Two small loudspeakers play through the front of a portable record player, and each needs a guard that lets the sound out and keeps fingers and keys off the cone.

The guard lies in a routed recess, 72 x 41 mm with 6.5 mm corners, over a 0.5 mm black cloth. The recess's depth will be cut to suit you. The case's covering is then glued over the guard's rim, and leaves an opening of 68 x 37 mm with 4.5 mm corners, centred on the recess. Behind the cloth the wood has a round-ended window, 44 x 31 mm.

Everything within the opening is in plain view and should look even and dark. The room is dry, but hands touch it. Quantity: 100,000 a year, two per player.

Steel DC01 sheet, 0.5 mm thick, is stiff enough to span a 31 mm window and thin enough to vanish under the covering's edge. One die perforates and blanks it, which suits 100,000 a year, and black paint follows.

The outline is 71.6 x 40.6 mm, 0.2 mm inside the recess on every side. That leaves a plain rim of about 2 mm for the glued covering.

The holes are 1.5 mm on a 2.2 mm pitch, in 19 staggered rows. The webs between them are 0.7 mm, wider than the sheet is thick, so the punches last and the sheet stays flat. The open area is 1.77 / 4.19 = 42%.

The pattern stops just inside the visible opening, and the four corner holes are left out because the covering's round corners would cut them. No half-covered hole shows.

The part in FreeCAD (millimetres):

```python
"""Grille."""

from math import radians, sin

import FreeCAD as App
import Part
from FreeCAD import Vector

GRILLE_L = 68
GRILLE_H = 37
GRILLE_R = 4.5
GRILLE_T, GRILLE_LAP = 0.5, 2  # the covering laps over its rim
GRILLE_RECESS = GRILLE_L + 2 * GRILLE_LAP, GRILLE_H + 2 * GRILLE_LAP, GRILLE_R + GRILLE_LAP
MESH_HOLE, MESH_PITCH, MESH_ROWS, MESH_COLUMNS = 1.5, 2.2, 19, 31


def grille_outline():
    length, height, radius = GRILLE_RECESS
    return length - 0.4, height - 0.4, radius


def mesh_holes():
    """Staggered rows, within the covering's opening."""
    spots = [((i - (MESH_COLUMNS - 1 - j % 2) / 2) * MESH_PITCH, (j - (MESH_ROWS - 1) / 2) * MESH_PITCH * sin(radians(60)))
             for j in range(MESH_ROWS) for i in range(MESH_COLUMNS - j % 2)]
    return [(x, y) for x, y in spots if abs(x) + abs(y) < (GRILLE_L + GRILLE_H) / 2 - 3]


length, height, radius = grille_outline()

plate = Part.makeBox(length, height, GRILLE_T, Vector(-length / 2, -height / 2, 0))
corners = [e for e in plate.Edges if e.BoundBox.ZLength > GRILLE_T / 2]
plate = plate.makeFillet(radius, corners)

holes = [Part.makeCylinder(MESH_HOLE / 2, GRILLE_T, Vector(x, y, 0)) for x, y in mesh_holes()]
result = plate.cut(holes)

Part.show(result)
```
